Design the cover that closes the electronics bay of a spraying drone from below and carries its power board. The datum is the centre of the sealing face; z is up, into the bay.

- Bay: a round mouth, 148 mm across, in a 3 mm floor. A key 8 mm wide reaches 3 mm into it at +x. The flat face around it is a hexagon 178 mm across flats, with a flat toward +x.
- The body has twelve M3 inserts on a radius of 85.5 mm, at 15° and every 30° on.
- Board: its underside is at z = 8, held by four M3 studs at (±52, ±30) that reach 4 mm below it.
- Cable glands: M16 × 1.5 at (±14, 22) and M12 × 1.5 at (−36, 26). Vent: M32 × 1.5 at (0, −30). All have 8 mm of thread and enter from below.
- It must fit one way round only.
- IP65, hosing and fertiliser, up to 40 °C.
- 3,000 covers a year.

Four threaded ports, four board posts, a seal groove and a locating rim in one piece call for a moulding. PA6-GF30 is stiff enough to hold the seal between screws and takes tapped threads.

The plate is a hexagon 177 mm across flats and 3 mm thick. A groove 2.6 mm wide and 1.6 mm deep holds a 154 × 2 mm O-ring and squeezes it by a fifth; it lies inside the screws, so their holes need no seals. A thin rim, 3 mm high, centres the cover in the mouth. It is cut away at +x with 0.3 mm of play round the key, so the cover seats one way only.

Each port has a boss that brings the thread to 8 mm and ends at z = 5, which leaves 3 mm under the board. The board's posts are 8 mm high, with blind holes for inserts, so no water path opens there. Six low ribs stiffen the middle.

The model, in FreeCAD:

```python
"""Bottom cover. Its sealing face lies at z = 0. It carries the power board, the vent and the glands of the battery and payload leads."""

import FreeCAD as App
import Part
from FreeCAD import Vector
import math

ARMS = 6
DRAFT = 1
M3_CLEAR = 3.4
M3_SEAT = 4
BELLY = -47
RIB = 2.2
FLOOR = 3
BAY_X = 89
BAY_MOUTH = 148
COVER_SCREW_R, COVER_SCREW_COUNT = 85.5, 12
COVER_KEY_W, COVER_KEY_L, COVER_KEY_PLAY = 8, 3, 0.3  # a key in the bay's mouth lets the cover seat one way only
COVER_T, COVER_SEAL_D, COVER_CORD = 3, 154, 2
GLANDS = [Vector(-14, 22, 0), Vector(14, 22, 0)]
PAYLOAD_GLAND = Vector(-36, 26, 0)
BATTERY_THREAD = 16
PAYLOAD_THREAD = 12
GLAND_DEPTH = 8
VENT, VENT_THREAD = Vector(0, -30, 0), 32  # a membrane lets the hull breathe, and gives the controller's barometer the outside pressure
BOARD_Z = -39
STANDOFF_R = 60


def tan(degrees):
    return math.tan(math.radians(degrees))


def polar(radius, degrees):
    return Vector(radius * math.cos(math.radians(degrees)), radius * math.sin(math.radians(degrees)), 0)


GLAND_HOLES = [(spot, BATTERY_THREAD) for spot in GLANDS] + [(PAYLOAD_GLAND, PAYLOAD_THREAD), (VENT, VENT_THREAD)]
COVER_SCREWS = [polar(COVER_SCREW_R, 360 / COVER_SCREW_COUNT * (k + 0.5)) for k in range(COVER_SCREW_COUNT)]
STANDOFFS = [polar(STANDOFF_R, angle) for angle in (30, 150, 210, 330)]


def box_outline(x0, x1, y0, y1, z):
    return Part.makePolygon([Vector(x0, y0, z), Vector(x1, y0, z), Vector(x1, y1, z), Vector(x0, y1, z), Vector(x0, y0, z)])


def drafted(x0, x1, y0, y1, start, end, angle=DRAFT):
    """A prism that narrows from its start to its end."""
    by = abs(end - start) * tan(angle)
    return Part.makeLoft([
        box_outline(x0, x1, y0, y1, start),
        box_outline(x0 + by, x1 - by, y0 + by, y1 - by, end),
    ], True, True)


def peg(diameter, start, end, angle=DRAFT):
    """A round boss or core along z that narrows from its start to its end."""
    height = end - start
    return Part.makeCone(diameter / 2, diameter / 2 - height * tan(angle), height, Vector(0, 0, start))


def hexagon(apothem, radius, z):
    """A regular hexagon with round corners and a flat toward +x."""
    corners = []
    for k in range(6):
        angle = 60 * (k + 0.5)
        centre = polar((apothem - radius) / math.cos(math.pi / 6), angle) + Vector(0, 0, z)
        corners.append([centre + polar(radius, angle + turn) for turn in (-30, 0, 30)])
    edges = []
    for corner, after in zip(corners, corners[1:] + corners[:1]):
        edges.append(Part.Arc(*corner).toShape())
        edges.append(Part.LineSegment(corner[2], after[0]).toShape())
    return Part.Wire(edges)


plate = Part.makeLoft([
    hexagon(BAY_X - 0.5, 5, 0),
    hexagon(BAY_X - 0.5 - COVER_T * tan(3), 5, -COVER_T),
], True, True)

# Plan of the key in the bay's mouth, toward +x.
key = drafted(
    BAY_MOUTH / 2 - COVER_KEY_L - COVER_KEY_PLAY, BAY_MOUTH / 2 + 1 + COVER_KEY_PLAY,
    -COVER_KEY_W / 2 - COVER_KEY_PLAY, COVER_KEY_W / 2 + COVER_KEY_PLAY,
    0, FLOOR, -3)
rim = peg(BAY_MOUTH - 0.6, 0, FLOOR, 3).cut(peg(BAY_MOUTH - 4.6, 0, FLOOR, -3)).cut(key)

# each rib runs across the whole cover
rib = drafted(-BAY_MOUTH / 2 + 1.2, BAY_MOUTH / 2 - 1.2, -RIB / 3, RIB / 3, 0, FLOOR - 0.5, 2)
ribs = [rib.rotated(Vector(0, 0, 0), Vector(0, 0, 1), 30 + 360 / ARMS * k) for k in range(ARMS // 2)]

bosses = [peg(2 * M3_SEAT, 0, BOARD_Z - BELLY).translated(at) for at in STANDOFFS]
bosses += [peg(size + 2 * COVER_T, 0, GLAND_DEPTH - COVER_T).translated(at) for at, size in GLAND_HOLES]

cover = plate.fuse(rim).multiFuse(ribs + bosses).removeSplitter()

groove_depth = 0.8 * COVER_CORD
groove = Part.makeCylinder(COVER_SEAL_D / 2 + 1.3 * COVER_CORD, groove_depth, Vector(0, 0, -groove_depth))
groove = groove.cut(Part.makeCylinder(COVER_SEAL_D / 2, groove_depth, Vector(0, 0, -groove_depth)))
cover = cover.cut(groove)

for at in STANDOFFS:
    cover = cover.cut(Part.makeCylinder(M3_SEAT / 2, BOARD_Z - BELLY, at))
for at, size in GLAND_HOLES:
    cover = cover.cut(Part.makeCylinder(size / 2, 2 * GLAND_DEPTH, at - Vector(0, 0, GLAND_DEPTH)))  # M12, M16 and M32 x 1.5 gland threads
for at in COVER_SCREWS:
    cover = cover.cut(Part.makeCylinder(M3_CLEAR / 2, COVER_T, at - Vector(0, 0, COVER_T)))

result = cover.removeSplitter()
Part.show(result)
```
